The snap mechanism of our switch needs a fixed part that takes the spring's thrust and stops the crank. It goes flat on the inside of a 1.5 mm steel wall. Datum: the shaft's axis and the wall's inner face.

A 22 mm bush stands out of the wall round the axis. The crank's pin, 11.9 mm in diameter and 28 mm from the axis, reaches down to the wall; it must stop 58 degrees to one side and 42 degrees to the other of the spring's line. A plate of 47 mm radius turns on the shaft, 4 mm off the wall.

The spring, 20 mm outside, pushes away from the axis with up to 365 N and needs a seat 104 mm out. Its guide rod, 3 x 12.4 mm, is centred 20.3 mm off the wall, slides through the seat and swings 15 degrees each way. The wall has 4.2 mm holes on the spring's line, 54 and 86 mm out. Build rate is 4,000 a year.

Thrust and stops can share one bent plate, so part of the spring's force returns to the bush inside this piece. The rest goes through the rivets and along the wall. I use 3 mm S355, laser cut with one bend, then zinc plated. Three millimetres leaves 1 mm under the turning plate.

A 22.2 mm hole fits over the bush. Round it, a curved slot 13.2 mm wide lets the crank pin run clear of the sides and meet only the ends, which set the two stops.

A 30 mm wide arm leads to the seat, bent up to 31 mm. The spring pushes 18.8 mm above the middle of the plate, which bends the arm by 6.9 N m. At the outer rivet hole, over 25.8 x 3²/6 = 39 mm³, that is about 180 MPa. The rod passes a 14 x 4.6 mm window, wide enough for its swing. Two 4.2 mm holes match the wall's.

The model, in OpenSCAD:

```openscad
// Mechanism frame.

$fn = 96;

SHEET = 1.5;
HEAVY = 3;
RIVET_HOLE = 4.2;
DEAD_CENTRE = 162;
CRANK_OFF = 220;
CRANK_ON = 120;
BUSH_SPIGOT = 22;
END_PLAY = 0.3;
CRANK_X = 10;
CRANK_THICK = 10;
CRANK_R = 28;
PLAY = 0.2;
PIN = 12;
SEAT = 104;
FRAME_RIVETS = [54, 86];
ROD_X = CRANK_X + CRANK_THICK + END_PLAY;
eps = 0.1;

function arc(r, from, to, centre = [0, 0]) =
    let (n = ceil(abs(to - from) / 2))
    [for (i = [0:n]) let (a = from + (to - from) * i / n) centre + r * [cos(a), sin(a)]];

// A round-ended slot along an arc about the origin.
module slot_arc(r, start, sweep, width) {
    polygon(concat(
        arc(r + width / 2, start, start + sweep),
        arc(r - width / 2, start + sweep, start)
    ));
    for (a = [start, start + sweep])
        rotate(a) translate([r, 0]) circle(d = width);
}

// A square bend of inside radius t and its leg, from the outside corner;
// its foot runs on into the flat by t.
module flange(width, t, height) {
    intersection() {
        rotate([90, 0, 0])
            linear_extrude(width + 2, center = true)
                polygon(concat(
                    arc(2 * t, 270, 180, [2 * t, 2 * t]),
                    [[0, height + 1], [t, height + 1]],
                    arc(t, 180, 270, [2 * t, 2 * t]),
                    [[3 * t, t], [3 * t, 0]]
                ));
        translate([-1, 0, 0])
            rotate([90, 0, 90])
                linear_extrude(3 * t + 2)
                    hull() {
                        translate([-width / 2, -1]) square([width, 1]);
                        for (side = [-1, 1])
                            translate([side * (width / 2 - t), height - t]) circle(t);
                    }
    }
}

module hole(d, depth) {
    translate([0, 0, -eps]) cylinder(d = d, h = depth + 2 * eps);
}

// The crank pin meets its ends, and runs clear of its sides.
module crank_slot(start, sweep) {
    clear = 0.6;
    short = clear / CRANK_R * 180 / PI - 0.1;
    translate([0, 0, -eps])
        linear_extrude(HEAVY + 2 * eps)
            slot_arc(CRANK_R, start + short, sweep - 2 * short, PIN + 2 * clear);
}

half = 15;
start = 180 + CRANK_ON - DEAD_CENTRE;
sweep = CRANK_OFF - CRANK_ON;

difference() {
    union() {
        linear_extrude(HEAVY) {
            slot_arc(CRANK_R, start, sweep, 25);
            circle(18);
            translate([HEAVY - SEAT, -half])
                square([SEAT - HEAVY - CRANK_R, 2 * half]);
        }
        translate([-SEAT - HEAVY, 0, 0]) flange(2 * half, HEAVY, 31); // spring seat
    }
    translate([-SEAT - HEAVY - eps, -7, ROD_X - SHEET - 1])
        cube([HEAVY + 2 * eps, 14, HEAVY + 1.6]);
    crank_slot(start, sweep);
    hole(BUSH_SPIGOT + PLAY, HEAVY);
    for (r = FRAME_RIVETS)
        translate([-r, 0, 0]) hole(RIVET_HOLE, HEAVY);
}
```
